Each drive wheel of a 50 kg robot hangs on a sprung arm, and this bracket under the base plate holds the 10 mm pin on which the arm swings 12 degrees down and 9 up. With the pin's middle as datum, the plate's flat underside lies 29.5 mm above, the arm with its bush flanges is 46 mm wide, and a link that takes the motor's torque rocks on a shoulder screw with an M6 thread, 28 mm below the pin, on an upright face 27.5 mm toward the robot's middle. At a peak of 12 N m the link loads that screw with 430 N fore and aft while the pin takes 280 N the other way; the wheel's toe must repeat within 0.2 degrees, and 4,000 a year are needed for left and right.

The arm needs support on both sides, so the bracket is a fork: a U of 4 mm steel, 55 mm wide outside and 47 inside, which leaves the arm 1 mm of play. It is laser cut, bent, and then reamed for the pin, so that both holes lie in line.

Both cheeks run down to 36 mm below the pin and are tapped M6 at 28 mm. Only one thread is used, and as the fork is alike front and rear, a piece with one would fit either side when turned half round; with two, nobody has to mind which way round it goes. The load is mild: at the plate, 430 × 57.5 less half the pin's 280 × 29.5 leaves 20,600 N mm, which on a cheek 34 mm wide is about 27 MPa. The cheeks narrow downward, where the moment fades.

Two screws alone would let the fork turn in their clearance. Two 4 mm dowels, pressed into the web 28 mm apart, set the toe. In the plate's 4.1 mm holes, 0.1 mm of play over 28 mm is 0.2 degrees either way, so two fittings could differ by 0.4, twice what is allowed. The fork must therefore be held turned against its dowels, always clockwise seen from above, while its screws are tightened.

CAD program (CadQuery, mm):

```python
"""Wheel pivot."""

import cadquery as cq

SIDES = (-1, 1)
CLEAR = {3: 3.4, 4: 4.5, 5: 5.5, 6: 6.6}  # clearance holes, ISO 273 medium
ARM_T = 4
BASE_Z = 112


def grid(u, v, at=(0, 0)):
    """The corners of a rectangle 2u by 2v; two points if u or v is 0."""
    return sorted({(at[0] + a * u, at[1] + b * v) for a in SIDES for b in SIDES})


WHEEL_D = 165
AXLE_Z = WHEEL_D / 2
TORQUE_DROP = 28
ARM_W = 44
PIN_D = 10
BUSH_GAP = 1.5
PIVOT_SCREWS, FORK_DOWELS, FORK_DOWEL = grid(0, 10), grid(14, 0), (4, 8)
DOWEL_PRESS_D = FORK_DOWEL[0] - 0.02


def both_sides(half):
    return [*half, *[(-c[0], *c[1:]) for c in reversed(half)]]


def holes(plane, points, d):
    """Holes through all, on both sides of the plane."""
    return cq.Workplane(plane).pushPoints(points).circle(d / 2).extrude(100, both=True)


def channel(width, web, legs, t):
    """A U, this wide outside, from the outer face of its web to the tips of its legs."""
    base = cq.Workplane("XY", origin=(0, 0, legs))
    outside = (
        base.box(width, 34, web - legs, centered=(True, True, False))
        .edges("|Y and >Z")
        .fillet(2 * t)
    )
    inside = (
        base.box(width - 2 * t, 34, web - t - legs, centered=(True, True, False))
        .edges("|Y and >Z")
        .fillet(t)
    )
    return outside.cut(inside)


WHEEL_FORK_W = ARM_W + 2 * (BUSH_GAP + ARM_T)


def fork(width, height, cheek, screws):
    """A bracket under the base plate for an arm's pin; cheek is the lower half of its side view."""
    corners = both_sides([*[(u, v) for u, v, _ in cheek], (17, height)])
    side_view = cq.Workplane("YZ").polyline(corners).close().extrude(width, both=True)
    for u, v, radius in cheek:
        for side in SIDES:
            corner = cq.selectors.NearestToPointSelector((0, side * u, v))
            side_view = side_view.edges("|X").edges(corner).fillet(radius)
    return (
        channel(width, height, min(corner[1] for corner in cheek), ARM_T)
        .intersect(side_view)
        .cut(holes("YZ", [(0, 0)], PIN_D))
        .cut(holes("XY", screws, CLEAR[5]))
    )


def make_wheel_pivot():
    """Both cheeks are tapped for the torque link, so that the piece fits either way round."""
    return (
        fork(WHEEL_FORK_W, BASE_Z - AXLE_Z, [(7.5, -TORQUE_DROP - 8, 8), (17, 0, 20)], PIVOT_SCREWS)
        .cut(holes("YZ", [(0, -TORQUE_DROP)], 6))
        .cut(holes("XY", FORK_DOWELS, DOWEL_PRESS_D))
    )


result = make_wheel_pivot()
```
